This rigid frame holds a suction pool cleaner's pump chamber, float and weight over a soft foot, takes the hose's 100 N pull up the chamber's axis, and is lifted by hand; 50,000 a year work in sun and chlorinated water. From the floor under the foot's middle (X toward the hose, Z up), the foot grips a 121×115 mm flange, 4.4 mm thick in the middle, at Z 35.75, and the axis passes at Z 36, rising at 41°. Along that axis the chamber's 44 mm gasket has its face at 19.1 mm, its two lugs, 48.4 mm across, turn 80° and pull up at 29 mm, its 44.8 mm nose, 54.5 mm belly and 57.4 mm head slide in from above, and a 61.6 mm nut seats at 198 mm, while float (56×28×30 mm, X −24.5, Z 127.5) and weight (58×23×30 mm, X 182, Z 87), grooved along their long sides, lie at 58°.

The seat and the nut's face lie 180 mm apart on one axis, so I keep them in one moulding. ASA stands the sun and the chlorine. Two open frames tie a socket at the foot to a collar from 162 to 198 mm, and they flood and drain at once.

The mould parts on the frames' plane, with bars of 3.1 mm and webs of 2 mm. One slide draws socket and collar out upward, so the collar's bore of 55 mm, opening to 58.3 mm, is wider than the socket's 45.2 mm. The ledges for the lugs are cored from the mouth below. A bead 1.1 mm high presses into the gasket, and ridges 0.8 mm high in the two pockets snap into the grooves.

The upper frame is the handle, under a band that broadens from 22 to about 43 mm. Outside the lugs the socket's wall is only 1.6 mm, and it thins further toward the mouth with the coring's draft.

The model, in CadQuery:

```python
"""Body. Flange, socket, both frames and the collar, in one moulding; the origin lies on the floor under the flange."""

import math
import cadquery as cq

DRAFT = 0.75  # degrees, on walls along a pull
CORE_DRAFT = 0.55  # degrees, in bores
TUBE_ANGLE = 41
AXIS_HEIGHT = 36
FOOT_OUTLINE = [(-60, 25), (-25, 60), (25, 60), (51, 38), (52, 33), (66, 27)]  # one side, from rear to front
FOOT_WALL = 2.3
NECK_D = 98
FLANGE_THICK, FLANGE_HEIGHT = 4.4, 35.75
SOCKET_D, SOCKET_BORE, SOCKET_END_AT, SOCKET_BLEND = 52, 45.2, 32, 2
SEAT_AT, SEAT_THICK, SEAT_BORE, MOUTH_BORE = 18.5, 2.5, 31, 44
COLLAR_D, COLLAR_BORE, COLLAR_AT, COLLAR_END_AT = 62, 55, 162, 198
COLLAR_MOUTH, COLLAR_MOUTH_LENGTH = 57.8, 28
SEAT_BEAD_D, SEAT_BEAD = 36.5, 1.1
BAR, WINDOW_CORNER = 3.1, 3
WEB_THICK, WEB_MARGIN, WEB_CORNER = 2, 0.8, 5.5
UPPER_WIDTH, LOWER_WIDTH, POCKET_WIDTH = 19, 21, 30
BAND_THICK, BAND_WIDTH, BAND_APEX_WIDTH = 3.7, 22, 44
BAND_CHORD_ANGLE, BAND_REAR_TAPER, BAND_FRONT_TAPER = 38, 76, 116
BAND_BENDS = (14, 8, 24)  # radii at heel, apex and brow
SPINE_THICK, SPINE_WIDTH = 0.5, 9
POCKET_ANGLE = 58
FLOAT_CENTRE, FLOAT_SIZE = (-24.5, 127.5), (56, 28)
WEIGHT_CENTRE, WEIGHT_SIZE = (182, 87), (58, 23)
REAR_CELL, HANDLE_REACH = 30, 57
HANDLE_RIBS = ((0.44, 0.43), (0.77, 0.86))  # share of the outer and of the inner bar
KEEL_HEIGHT, KEEL_TOP, SHOULDER_HEIGHT = 44, 68, 138.5
KEEL_CREST, KEEL_RIBS, KEEL_TOE = 92, (121, 150), 41  # along X
KNEE, SHOULDER_RIB, SHOULDER_GUSSET = (171, 114.5), 194, 8
SADDLE, SADDLE_WIDTH = 0.8, 21  # the flat seats on which the handle meets socket and collar
POCKET_PLAY = 0.1
CATCH_LENGTH, CATCH_HEIGHT, CATCH_WIDTH = 16, 0.8, 2.4
KEY_BORE = 40.6
BAYONET_AT, BAYONET_D, BAYONET_PLAY = 29, 48.4, 0.4
BAYONET_TURN = 80  # degrees, clockwise as seen from the hose
LUG_HEIGHT = 3.5
LUG_ROOM = 38  # degrees to each side of a lug
DETENT_FROM, DETENT_TO, DETENT_HEIGHT = -7, -1.5, 0.35  # across the lug


def slope(degrees):
    return math.tan(math.radians(degrees))


def heading(degrees):
    """The unit vector at that angle from X."""
    return cq.Vector(math.cos(math.radians(degrees)), math.sin(math.radians(degrees)))


def on_tube(at=0.0):
    """The place across the tube at that distance: Z toward the hose, X down and forward."""
    return cq.Location((0, 0, AXIS_HEIGHT), (0, 1, 0), 90 - TUBE_ANGLE) * cq.Location((0, 0, at))


def beside_tube(at, above):
    """A point of the frames' plane, by its place along and above the tube's axis."""
    x, _, z = (on_tube(at) * cq.Location((-above, 0, 0))).toTuple()[0]
    return cq.Vector(x, z)


def on_pocket(centre, along, across):
    """A point of the frames' plane, from the middle of a pocket."""
    return cq.Vector(centre) + heading(POCKET_ANGLE) * along + heading(POCKET_ANGLE + 90) * across


def pocket_plane(centre, y=0.0):
    """X along the pocket, Z through the frame."""
    along = heading(POCKET_ANGLE)
    return cq.Plane((centre[0], y, centre[1]), (along.x, 0, along.y), (0, 1, 0))


def inset(points, distance):
    """The corners of a polygon whose sides have moved inward by distance."""
    points = [cq.Vector(p) for p in points]
    sides = [(b - a).normalized() for a, b in zip(points, points[1:] + points[:1])]
    hand = math.copysign(1, sum(a.cross(b).z for a, b in zip(points, points[1:] + points[:1])))
    normals = [cq.Vector(-side.y, side.x) * hand for side in sides]
    return [p + (normals[k - 1] + normals[k]) * (distance / (1 + normals[k - 1].dot(normals[k]))) for k, p in enumerate(points)]


def bend(before, point, after, radius):
    """Start, middle and end of the arc that rounds a corner."""
    back, on = (before - point).normalized(), (after - point).normalized()
    half = back.getAngle(on) / 2
    reach = radius / math.tan(half)
    return [point + back * reach, point + (back + on).normalized() * (radius / math.sin(half) - radius), point + on * reach]


def rounded(workplane, corners, distance=0.0):
    """Draws the outline through (point, corner radius) pairs, inset by distance."""
    points = inset([point for point, _ in corners], distance)
    arcs = [bend(points[k - 1], point, points[(k + 1) % len(points)], radius) if radius else [point]
            for k, (point, (_, radius)) in enumerate(zip(points, corners))]
    outline = workplane.moveTo(arcs[0][0].x, arcs[0][0].y)
    for k, arc in enumerate(arcs):
        if k:
            outline = outline.lineTo(arc[0].x, arc[0].y)
        if len(arc) > 1:
            outline = outline.threePointArc((arc[1].x, arc[1].y), (arc[2].x, arc[2].y))
    return outline.close()


def both_sides(points):
    return points + [(x, -y) for x, y in reversed(points)]


def turned(profile):
    """The solid of a profile of (diameter, height) points about Z."""
    return cq.Workplane("XZ").polyline([(d / 2, z) for d, z in profile]).close().revolve(360, (0, 0, 0), (0, 1, 0)).val()


def flange():
    """The body's twelve-sided flange, crowned for its draft; the foot pad's channel has the same shape."""
    half_width = max(y for _, y in FOOT_OUTLINE)
    edge = FLANGE_THICK - 2 * half_width * slope(CORE_DRAFT)
    plate = rounded(cq.Workplane("XY", origin=(0, 0, FLANGE_HEIGHT)), [(p, 0) for p in both_sides(FOOT_OUTLINE)], FOOT_WALL).extrude(FLANGE_THICK, both=True)
    crowned = (
        cq.Workplane("YZ", origin=(0, 0, FLANGE_HEIGHT))
        .polyline(both_sides([(-half_width, edge / 2), (0, FLANGE_THICK / 2), (half_width, edge / 2)]))
        .close()
        .extrude(2 * half_width, both=True)
    )
    return plate.intersect(crowned)


def pocket_corners(centre, size):
    """Where the middle lines of a pocket's walls meet: lower rear, upper rear, upper front, lower front."""
    along, across = (side / 2 + POCKET_PLAY + BAR / 2 for side in size)
    return [on_pocket(centre, a, b) for a, b in ((-along, across), (along, across), (along, -across), (-along, -across))]


def drafted(corners, distance):
    """A prism through the frames, drafted to both sides from their middle plane."""
    depth = POCKET_WIDTH / 2 + 1
    wires = [rounded(cq.Workplane("XZ", origin=(0, y, 0)), corners, distance - math.copysign(y * slope(DRAFT), distance)).val()
             for y in (-depth, 0, depth)]
    return cq.Solid.makeLoft(wires, True)


def lattice(perimeter, cells, windows, width, centre, size, ramp):
    """A frame of bars along its cells' sides, drafted from the middle plane and widening toward its pocket. A thin web in that plane carries each cell's window ([]: a closed web; None: no web)."""
    envelope = (
        cq.Workplane(pocket_plane(centre, width / 2))
        .rect(*(side + 2 * (BAR + 1 + ramp) for side in size))
        .workplane(offset=(POCKET_WIDTH - width) / 2)
        .rect(*(side + 2 * (BAR + 1) for side in size))
        .loft()
        .mirror("XZ", union=True)
        .union(cq.Workplane("XY").box(4 * COLLAR_END_AT, width, 4 * COLLAR_END_AT))
    )
    pocket = [(corner, 0.8) for corner in pocket_corners(centre, size)]
    frame = cq.Workplane(obj=drafted(perimeter, -BAR / 2))
    for cell in (*cells, pocket):
        frame = frame.cut(drafted(cell, BAR / 2))
    frame = frame.intersect(envelope)
    for cell, window in zip(cells, windows):
        if window is not None:
            web = rounded(cq.Workplane("XZ"), [(point, max(radius - 1, 0)) for point, radius in cell], BAR / 2 - 0.5).extrude(WEB_THICK / 2, both=True)
            if window:
                web = web.cut(rounded(cq.Workplane("XZ"), window, BAR / 2 + WEB_MARGIN).extrude(WEB_THICK, both=True))
            frame = frame.union(web)
    return frame.union(catches(size[1] / 2 + POCKET_PLAY, CATCH_LENGTH).moved(pocket_plane(centre).location))


def catches(wall, length):
    """The two ridges that stand in from a pocket's long walls and snap into a case's grooves."""
    half = CATCH_WIDTH / 2
    return (
        cq.Workplane("YZ")
        .polyline(both_sides([(wall - CATCH_HEIGHT, half - 0.15), (wall - CATCH_HEIGHT + 0.15, half), (wall + 0.6, half)]))
        .close()
        .extrude(length / 2, both=True)
        .mirror("XZ", union=True)
        .val()
    )


def upper_frame():
    """The handle: a lattice round the float's pocket, under a broad band."""
    rear_low, rear_high, front_high, front_low = pocket_corners(FLOAT_CENTRE, FLOAT_SIZE)
    up = heading(POCKET_ANGLE)
    out = heading(POCKET_ANGLE + 90) * (BAND_THICK - BAR)
    heel, strut, apex, crook = rear_low - up * REAR_CELL + out, front_low - up * REAR_CELL, rear_high + up * 5 + out, front_low - up * 9
    rear_root, front_root = strut + (strut - heel).normalized() * 42, beside_tube(SOCKET_END_AT - 4, SOCKET_D / 2 - 3)
    low_at, high_at, root = COLLAR_AT + BAR / 2 + 0.5, COLLAR_END_AT - BAND_THICK / 2 - SPINE_THICK - 0.2, COLLAR_D / 2 - 3
    brow, chin = beside_tube(high_at, HANDLE_REACH), beside_tube(low_at, HANDLE_REACH - 12)
    high_root, low_root = beside_tube(high_at, root), beside_tube(low_at, root)
    high_sill, low_sill = (beside_tube(at, COLLAR_D / 2 + SADDLE - BAR / 2) for at in (high_at, low_at))
    (outer_1, inner_1), (outer_2, inner_2) = [(apex + (brow - apex) * a, front_high + (chin - front_high) * b) for a, b in HANDLE_RIBS]
    r, half = WINDOW_CORNER, BAR / 2
    (heel_r, apex_r, brow_r), chin_r = BAND_BENDS, 8
    perimeter = [(rear_root, 0), (heel, heel_r + half), (apex, apex_r + half), (brow, brow_r + half), (high_root, 0), (low_root, 0),
                 (chin, chin_r - half), (front_high, 2), (crook, 5), (front_root, 0)]
    cells = [[(strut, r), (heel, heel_r - half), (rear_low + out, r), (front_low, r)],
             [(rear_root, 0), (strut, r), (crook, r), (front_root, 0)],
             [(rear_high + out, 1), (apex, 2), (outer_1, 4), (inner_1, 4), (front_high, r)],
             [(outer_1, 4), (outer_2, 4), (inner_2, 4), (inner_1, 4)],
             [(outer_2, r), (brow, brow_r - half), (high_sill, 0), (low_sill, 0), (chin, chin_r + half), (inner_2, r)]]
    w = WEB_CORNER
    windows = [[(strut, w), (heel, heel_r - half - WEB_MARGIN), (rear_low + out, r), (front_low, w)],
               [(rear_root + (strut - rear_root) * 0.3, r), (strut, w), (crook, r), (front_root + (crook - front_root) * 0.3, r)],
               [(apex + (brow - apex) * 0.03, 2), (outer_1, w), (inner_1, w), (front_high + (chin - front_high) * 0.03, w)],
               [(outer_1, w), (outer_2, w), (inner_2, w), (inner_1, w)],
               None]
    line = [rear_root, heel, apex, brow, high_root]
    path = cq.Workplane("XZ").moveTo(rear_root.x, rear_root.y)
    for before, corner, after, radius in zip(line, line[1:], line[2:], BAND_BENDS):
        start, middle, end = bend(before, corner, after, radius)
        path = path.lineTo(start.x, start.y).threePointArc((middle.x, middle.y), (end.x, end.y))
    path = path.lineTo(high_root.x, high_root.y)
    chord = cq.Plane(cq.Location((apex.x, 0, apex.y), (0, 1, 0), -BAND_CHORD_ANGLE))
    plan = [(-COLLAR_AT, BAND_WIDTH / 2), (-BAND_REAR_TAPER, BAND_WIDTH / 2), (0, BAND_APEX_WIDTH / 2), (BAND_FRONT_TAPER, BAND_WIDTH / 2), (COLLAR_AT, BAND_WIDTH / 2)]
    edge = BAND_THICK / 2 - BAND_APEX_WIDTH / 2 * slope(CORE_DRAFT)
    crown = BAND_THICK / 2 + SPINE_THICK
    side = [(0, -BAND_THICK / 2), (BAND_APEX_WIDTH / 2 + 1, -edge), (BAND_APEX_WIDTH / 2 + 1, edge), (SPINE_WIDTH / 2 + 1, BAND_THICK / 2), (SPINE_WIDTH / 2, crown - 0.1), (0, crown)]
    rise = (heel - rear_root).normalized()
    band = (
        cq.Workplane(cq.Plane((rear_root.x, 0, rear_root.y), (0, 1, 0), (rise.x, 0, rise.y)))
        .polyline(side + [(-x, y) for x, y in side[-2:0:-1]])
        .close()
        .sweep(path, transition="transformed")
        .intersect(rounded(cq.Workplane(chord), [(p, 60 * (p[0] == 0)) for p in both_sides(plan)]).extrude(COLLAR_AT, both=True))
    )
    return band.union(lattice(perimeter, cells, windows, UPPER_WIDTH, FLOAT_CENTRE, FLOAT_SIZE, 10))


def lower_frame():
    """The keel, the weight's pocket and the shoulder that joins them to the collar."""
    rear_low, rear_high, front_high, front_low = pocket_corners(WEIGHT_CENTRE, WEIGHT_SIZE)
    up = heading(POCKET_ANGLE)
    heel, nose = (front_low + up * ((height - front_low.y) / up.y) for height in (KEEL_HEIGHT, SHOULDER_HEIGHT))
    shin, knee = rear_high - up * 21, cq.Vector(KNEE)
    low_at, high_at, root, bend_at = COLLAR_AT + BAR / 2 + 0.5, COLLAR_END_AT - BAR / 2 - 0.3, 3 - COLLAR_D / 2, -5 - COLLAR_D / 2
    low_root, low_bend, high_root = beside_tube(low_at, root), beside_tube(low_at, bend_at), beside_tube(high_at, root)
    high_bend = high_root + (beside_tube(high_at, bend_at) - high_root) * ((SHOULDER_HEIGHT - high_root.y) / (beside_tube(high_at, bend_at) - high_root).y)
    crest, (rib_1, rib_2) = cq.Vector(KEEL_CREST, KEEL_TOP), KEEL_RIBS
    toe, instep = cq.Vector(KEEL_TOE, FLANGE_HEIGHT + 1), cq.Vector(1.5, 0)
    wedge = toe + (crest - toe) * ((KEEL_HEIGHT - toe.y) / (KEEL_TOP - toe.y))
    corner, brace = cq.Vector(rear_low.x, KEEL_TOP), cq.Vector(SHOULDER_RIB, SHOULDER_HEIGHT)
    r, half = WINDOW_CORNER, BAR / 2
    nose_r = 13
    perimeter = [(toe, 0), (crest, 14), (corner, 3), (shin, 5), (knee, 6), (low_bend, 5), (low_root, 0), (high_root, 0), (high_bend, 3), (nose, nose_r + half), (heel, 4), (wedge + instep, 0), (toe + instep, 0)]
    cells = [[(wedge, 0.6), (crest, 14 - BAR), ((rib_1, KEEL_TOP), r), ((rib_1, KEEL_HEIGHT), r)],
             [((rib_1, KEEL_HEIGHT), r), ((rib_1, KEEL_TOP), r), ((rib_2, KEEL_TOP), r), ((rib_2, KEEL_HEIGHT), r)],
             [((rib_2, KEEL_HEIGHT), 2), (rear_low + (rear_low - front_low) * ((rear_low.x - rib_2) / (front_low.x - rear_low.x)), 2), (front_low, 1.5), (heel, 1.5)],
             [(low_root, 0), (high_root, 0), (high_bend, 3 + BAR), (brace, r), (rear_high, 0), (shin, 1), (knee, 6 + BAR), (low_bend, 1.8)],
             [(rear_high, r), (brace, r), (nose, nose_r - half), (front_high, r)]]
    w, sill = WEB_CORNER, KEEL_HEIGHT + 4
    tip = toe + (crest - toe) * ((sill - toe.y) / (KEEL_TOP - toe.y))
    windows = [[(tip, 2.5), (crest, 14 - BAR - WEB_MARGIN), ((rib_1, KEEL_TOP), w), ((rib_1, sill), w)],
               [((rib_1, sill), w), ((rib_1, KEEL_TOP), w), ((rib_2, KEEL_TOP), w), ((rib_2, sill), w)],
               [],
               [(beside_tube(low_at + SHOULDER_GUSSET, root), 0), (high_root, 0), (high_bend, 3 + BAR + WEB_MARGIN), (brace, w), (rear_high, r), (knee, r), (beside_tube(low_at + SHOULDER_GUSSET, bend_at), r)],
               [(rear_high, r), (brace, w), (nose, nose_r - half - WEB_MARGIN), (front_high, r)]]
    return lattice(perimeter, cells, windows, LOWER_WIDTH, WEIGHT_CENTRE, WEIGHT_SIZE, 30)


def sectors(first, last, start, end):
    """Two opposite wedges about Z between two angles, which for their draft widen from the height start to the height end."""
    corners = [heading(angle) * r for r, angle in ((10, first), (SOCKET_D, first), (SOCKET_D, last), (10, last))]
    wedge = (
        cq.Workplane("XY", origin=(0, 0, start))
        .polyline([(p.x, p.y) for p in corners])
        .close()
        .extrude(end - start, taper=-CORE_DRAFT)
    )
    return wedge.union(wedge.rotate((0, 0, 0), (0, 0, 1), 180)).val()


def lug_windows():
    """The wedges in which the bayonet's lugs turn, from their stops to the grooves by which they enter; they run out through the mouth."""
    return sectors(90 - LUG_ROOM, 90 + BAYONET_TURN - LUG_ROOM + 2, BAYONET_AT + 1, -SOCKET_D)


def on_both_sides(outline):
    """A prism of that (x, z) outline toward +Y, and its like half a turn on."""
    prism = cq.Workplane("XZ", origin=(0, 10, 0)).polyline(outline).close().extrude(-SOCKET_D / 2)
    return prism.union(prism.rotate((0, 0, 0), (0, 0, 1), 180)).val()


def detent(z):
    """The line of the bayonet's detent, under the height z."""
    first, last, ramp = DETENT_FROM, DETENT_TO, 2 * DETENT_HEIGHT
    return [(first, z), (first + ramp, z - DETENT_HEIGHT), (last - ramp, z - DETENT_HEIGHT), (last, z)]


behind = -45  # where the socket has run out through the flange
under_seat = SEAT_AT - SEAT_THICK
lean = 2 * slope(CORE_DRAFT)
step_at = COLLAR_END_AT - COLLAR_MOUTH_LENGTH
tube = on_tube()
span = 2 * COLLAR_END_AT
below_flange = cq.Workplane("XY", origin=(0, 0, FLANGE_HEIGHT)).rect(span, span).extrude(-span)
beyond_socket = cq.Workplane(cq.Plane(on_tube(SOCKET_END_AT))).rect(span, span).extrude(span)

# Socket on the flange
body = (
    cq.Workplane(obj=turned([(0, behind), (SOCKET_D, behind), (SOCKET_D, COLLAR_AT), (0, COLLAR_AT)]).moved(tube))
    .cut(below_flange)
    .union(cq.Workplane("XY", origin=(0, 0, FLANGE_HEIGHT)).ellipse(NECK_D / 2 + 4, SOCKET_D / 2 + 12).extrude(FLANGE_THICK / 2 - 0.6))
    .edges(cq.selectors.BoxSelector((-NECK_D / 2, -SOCKET_D, FLANGE_HEIGHT + 1), (NECK_D / 2, SOCKET_D, FLANGE_HEIGHT + 2), boundingbox=True))
    .fillet(SOCKET_BLEND)
    .cut(beyond_socket)
)

# Saddle under the handle's foot
crown, half = -SOCKET_D / 2 - SADDLE, SADDLE_WIDTH / 2
saddle = (
    cq.Workplane(cq.Plane(on_tube(behind)))
    .polyline([(crown, 0)] + both_sides([(crown + half * slope(DRAFT), -half), (-SOCKET_D / 3, -half)]))
    .close()
    .extrude(SOCKET_END_AT - behind)
)
body = body.union(saddle).cut(below_flange).union(flange())
body = body.union(turned([(0, under_seat), (SOCKET_D, under_seat), (SOCKET_D, SOCKET_END_AT), (0, SOCKET_END_AT)]).moved(tube))

# Collar
body = body.union(turned([(0, COLLAR_AT), (COLLAR_BORE - 1, COLLAR_AT), (COLLAR_D, COLLAR_AT + 0.25), (COLLAR_D, COLLAR_END_AT), (0, COLLAR_END_AT)]).moved(tube))
body = body.union(upper_frame()).union(lower_frame())

# Mouth, seat and socket bore
body = body.cut(turned([(0, behind), (MOUTH_BORE + lean * (under_seat - behind), behind), (MOUTH_BORE, under_seat), (SEAT_BORE + 2, under_seat), (SEAT_BORE, under_seat + 1), (SEAT_BORE, SEAT_AT),
                        (SEAT_BEAD_D - 2.4, SEAT_AT), (SEAT_BEAD_D - 0.7, SEAT_AT + SEAT_BEAD), (SEAT_BEAD_D + 0.7, SEAT_AT + SEAT_BEAD), (SEAT_BEAD_D + 2.4, SEAT_AT),
                        (SOCKET_BORE - 0.1, SEAT_AT), (SOCKET_BORE + 0.15, SOCKET_END_AT - 0.6), (SOCKET_BORE + 1, SOCKET_END_AT), (SOCKET_BORE + 1, SOCKET_END_AT + 1), (0, SOCKET_END_AT + 1)]).moved(tube))

# Bayonet: two grooves let the chamber's lugs in, and they turn under ledges that are cored from the mouth
room, entry, floor = BAYONET_D + BAYONET_PLAY, 90 + BAYONET_TURN, BAYONET_AT - LUG_HEIGHT - 1
grooves = turned([(0, floor), (room, floor), (room + 0.2, SOCKET_END_AT + 1), (0, SOCKET_END_AT + 1)])
body = body.cut(grooves.intersect(sectors(entry - LUG_ROOM, entry + LUG_ROOM, floor, SOCKET_END_AT + 1)).moved(tube))
ledges = turned([(KEY_BORE - 1, behind), (room + lean * (BAYONET_AT - behind), behind), (room, BAYONET_AT), (KEY_BORE + 0.5, BAYONET_AT)])
body = body.cut(ledges.intersect(lug_windows()).cut(on_both_sides(detent(BAYONET_AT))).moved(tube))

# The collar's bore
body = body.cut(turned([(0, COLLAR_AT - 2), (COLLAR_BORE, COLLAR_AT - 2), (COLLAR_BORE + lean * (step_at - COLLAR_AT), step_at - 2), (COLLAR_MOUTH, step_at),
                        (COLLAR_MOUTH + lean * COLLAR_MOUTH_LENGTH, COLLAR_END_AT), (0, COLLAR_END_AT)]).moved(tube))

result = body
```
